The subject is a short shaft that drives and carries one wheel of a small indoor robot, at 122 rpm.

Zero is the inboard face of the inner bearing; plus is toward the wheel. Two bearings of 8 mm bore sit at 0–5 and 15–20 mm, with a loose sleeve between them and another up to 23.4. Their inner rings are 10.6 mm across at the face. The wheel's hub, 8 mm bore with a 2 mm keyway, fills 23.4 to 33.6. A thick M4 washer closes its end.

Inboard, a floating coupling disc lies from −7.25 to −4.25 mm. It is 16 mm across, with notches 3.05 mm wide that reach in to 4.6 mm radius; two opposite ones are yours. The housing's bore is 17 mm up to −1.2 and 14 mm from there to 0.

Peak torque is 1.5 N·m. The wheel adds 41 N up and 30 N fore or aft at 31.9 mm, and 1.5 N·m of bending. Yearly need: 1,200.

Torque comes in through the disc and leaves by a key, and everything between should be clamped solid. I turn the shaft from C45 and mill two jaws, 3 mm wide, on a 16 mm flange. At 1.5 N·m they press on the disc with about 19 MPa.

A 10.4 mm collar bears on the inner ring only. From there a plain 7.99 mm journal runs to the end, so bearings, sleeves and hub all slide on. An M4 thread in the end pulls the stack against the collar. The shaft stops 0.6 mm inside the hub, so that the washer presses on the hub and not on the shaft.

The keyway is 8 × 2 mm and 1.2 mm deep. Its side carries 375 / 7.2 = 52 MPa. Bending in the section with keyway and thread is about 50 MPa. Only 0.8 mm of steel is left between the two, which is the shaft's thinnest place.

The part in build123d (millimetres):

```python
"""Wheel shaft. The coupling's jaws begin at z = 0; the brief's zero, the inner bearing's inboard face, is at z = 7.
Names with _Y are stations from the robot's centre line."""

from math import radians, tan
from build123d import *

BEARING_Y = 102
SHAFT_BEARING = (8, 16, 5)  # 688: bore, outside, width
SPACER_D = 10.4
COUPLING_Y, COUPLING_D, COUPLING_L, COUPLING_GAP = 86.5, 16, 8, 0.25
JAW_W, JAW_L, JAW_ROOT = 3, 3, 5.7
DISC_T = 3
DISC_Y = COUPLING_Y + COUPLING_L + COUPLING_GAP
SHAFT_Y, SHAFT_END_Y, SHAFT_FLANGE = DISC_Y + DISC_T + COUPLING_GAP - JAW_L, 135, 2
SHAFT_L, SHAFT_D, SHAFT_THREAD, SHAFT_DRILL = SHAFT_END_Y - SHAFT_Y, 7.99, 10, 12
KEY = 2
KEY_L = 8
KEY_Y = 129.5
KEYWAY_DEPTH = 1.2


def turned(*points, mode=Mode.ADD):
    """Revolves a profile of (radius, z) about Z, in the open BuildPart."""
    return add(Solid.revolve(Face(Wire.make_polygon([(r, 0, z) for r, z in points])), 360, Axis.Z), mode=mode)


def drill_point(d):
    return d / 2 / tan(radians(59))


def tapped_hole(d, core, thread, depth, z, way):
    """Profile of a blind tapped hole from z, along +Z (way 1) or -Z (way -1)."""
    steps = [(0, 0), (d / 2, 0), (d / 2, thread), (core / 2, thread), (core / 2, depth), (0, depth + drill_point(core))]
    return [(r, z + way * s) for r, s in steps]


def round_jaws(turn):
    """What is milled away round the coupling's two jaws, which stand on a diameter turned so far from X."""
    with BuildSketch() as waste:
        Rectangle(2 * COUPLING_D, 2 * COUPLING_D)
        Rectangle(2 * COUPLING_D, JAW_W, rotation=turn, mode=Mode.SUBTRACT)
        Rectangle(2 * JAW_ROOT, 2 * JAW_ROOT)
    return waste.sketch


flange, collar, r, back, shoulder = COUPLING_D / 2, SPACER_D / 2, SHAFT_D / 2, JAW_L + SHAFT_FLANGE, BEARING_Y - SHAFT_Y
with BuildPart() as shaft:
    turned((0, 0), (flange, 0), (flange, back), (collar, back), (collar, shoulder), (r, shoulder), (r, SHAFT_L - 0.5), (r - 0.5, SHAFT_L), (0, SHAFT_L))
    extrude(round_jaws(0), JAW_L, dir=(0, 0, 1), mode=Mode.SUBTRACT)
    turned(*tapped_hole(4, 3.3, SHAFT_THREAD, SHAFT_DRILL, SHAFT_L, -1), mode=Mode.SUBTRACT)
    with BuildSketch(Plane((0, SHAFT_BEARING[0] / 2 - KEYWAY_DEPTH, KEY_Y - SHAFT_Y), (0, 0, 1), (0, 1, 0))):
        SlotOverall(KEY_L, KEY)
    extrude(amount=KEY, mode=Mode.SUBTRACT)

result = shaft.part
```
